- Lifts one corner of a 700 g quadcopter, turning anticlockwise seen from above.
- Lift: 1.72 N in a hover for no more than 30 mN m; about 2.6 N at full throttle, near 6,000 rpm.
- Datum: the top face of the shaft's hexagon, which is 6 mm over the flats and 2.2 mm deep. Above it the shaft is 3 mm across.
- A screwed cap clamps from above. Its flat rim, 8.4 mm inside and 11.8 mm outside, comes to rest 2.5 mm above the datum.
- The cap's recess is 7.9 mm across and 4.2 mm deep, and holds a 1.5 mm thick O-ring against its ceiling, to be squeezed by a fifth.
- Below: a pod roof of 21.5 mm radius, 7.5 mm under the datum.
- Tip radius: 130 mm at most.
- It will hit grass and branches. 100,000 a year.

Beginners will hit things, so I choose polypropylene, which bends where a stiffer plastic would snap. Injection moulding forms the twisted blades and the drive socket together.

The two blades reach 105 mm. At the full 130 mm the same shape would need about a quarter more torque for its lift. They are widest, about 25 mm, 19 mm from the axis and taper to 13.5 mm at the tip. Pitch falls from about 18° to 10.5° outward, because the tip moves faster. Blade edges are 0.8 to 0.9 mm thick, so they fill and don't cut like a knife.

The 12 mm hub has a hexagonal socket, 2 mm deep with 0.1 mm of play, which takes the torque. Its floor is the seat. The hub's top lies 2.5 mm above that for the cap's rim, and a 3 mm spigot leaves the O-ring 1.2 mm. Lift and torque are estimates until measured on a stand.

The model, in CadQuery:

```python
"""Propeller CCW. z runs up from the hub's underside; the brief's datum, where the socket's floor rests, is at z = 2."""

import math
import cadquery as cq

BEARING_BORE = 3
HEX_FLATS = 6
HEX_DEPTH = 2
HUB_PLAY = 0.1
PROP_R = 105
HUB_D = 12
HUB_HEIGHT = 4.5
SPIGOT_D = 7.6
SPIGOT_HEIGHT = 3
BLADE_PLAN = [(0, 5.5), (PROP_R, 5), (PROP_R, -8.5), (19, -20), (2.5, -5), (0, -5)]
BLADE_ROOT = (0, (6, 3.8), (-23, -6), 1.2, 2)  # x, leading edge (y, z), trailing edge (y, z), camber, thickness
BLADE_TIP = (PROP_R + 1, (5.5, 4), (-9, 1.3), 0.5, 1.25)
BLADE_EDGE, TIP_ROUND = 0.75, 3


def slope(degrees):
    return math.tan(math.radians(degrees))


def aerofoil(row, side):
    """Points (y, z) along the upper (1) or lower (-1) face of a blade's section, or its camber line (0)."""
    x, lead, trail, camber, thick = row
    fullness = {0: 0, 0.12: 0.7, 0.35: 1, 0.7: 0.6, 1: 0}
    return [(lead[0] + t * (trail[0] - lead[0]), lead[1] + t * (trail[1] - lead[1]) + 4 * camber * t * (1 - t) + side * (BLADE_EDGE + f * (thick - BLADE_EDGE)) / 2)
            for t, f in fullness.items()]


sections = []
for row in (BLADE_ROOT, BLADE_TIP):
    upper, lower = aerofoil(row, 1), aerofoil(row, -1)[::-1]
    sections.append(
        cq.Workplane("YZ", origin=(row[0], 0, 0))
        .spline(upper)
        .lineTo(*lower[0])
        .spline(lower[1:], includeCurrent=True)
        .close()
        .val()
    )
plan = (
    cq.Workplane("XY")
    .polyline(BLADE_PLAN)
    .close()
    .extrude(HUB_D, both=True)
    .edges("|Z and >X")
    .fillet(TIP_ROUND)
    .edges("|Z and <Y")
    .fillet(TIP_ROUND / 2)
)
blade = cq.Workplane(obj=cq.Solid.makeLoft(sections, True)).intersect(plan)

top = HUB_HEIGHT + SPIGOT_HEIGHT
spigot = (
    cq.Workplane("XY", origin=(0, 0, HUB_HEIGHT))
    .circle((SPIGOT_D - 0.1) / 2 + SPIGOT_HEIGHT * slope(1))
    .extrude(SPIGOT_HEIGHT, taper=1)
)
socket = (
    cq.Workplane("XY")
    .polygon(6, HEX_FLATS + HUB_PLAY, circumscribed=True)
    .extrude(HEX_DEPTH)  # its floor is the seat
    .rotate((0, 0, 0), (0, 0, 1), 30)
)

# A straight bore that fits, with a lead-in.
bore_r, lead_in = (BEARING_BORE + HUB_PLAY) / 2, 0.15
bore = (
    cq.Workplane("XZ")
    .polyline([(0, HEX_DEPTH), (bore_r + lead_in, HEX_DEPTH), (bore_r, HEX_DEPTH + lead_in), (bore_r, top), (0, top)])
    .close()
    .revolve(360, (0, 0, 0), (0, 1, 0))
)

prop = (
    cq.Workplane("XY")
    .circle(HUB_D / 2)
    .extrude(HUB_HEIGHT)
    .union(blade)
    .union(blade.rotate((0, 0, 0), (0, 0, 1), 180))
    .union(spigot)
    .cut(socket)
    .edges(cq.selectors.BoxSelector((-4, -4, -0.1), (4, 4, 0.1), boundingbox=True))
    .chamfer(0.3)
    .cut(bore)
)

result = prop
```
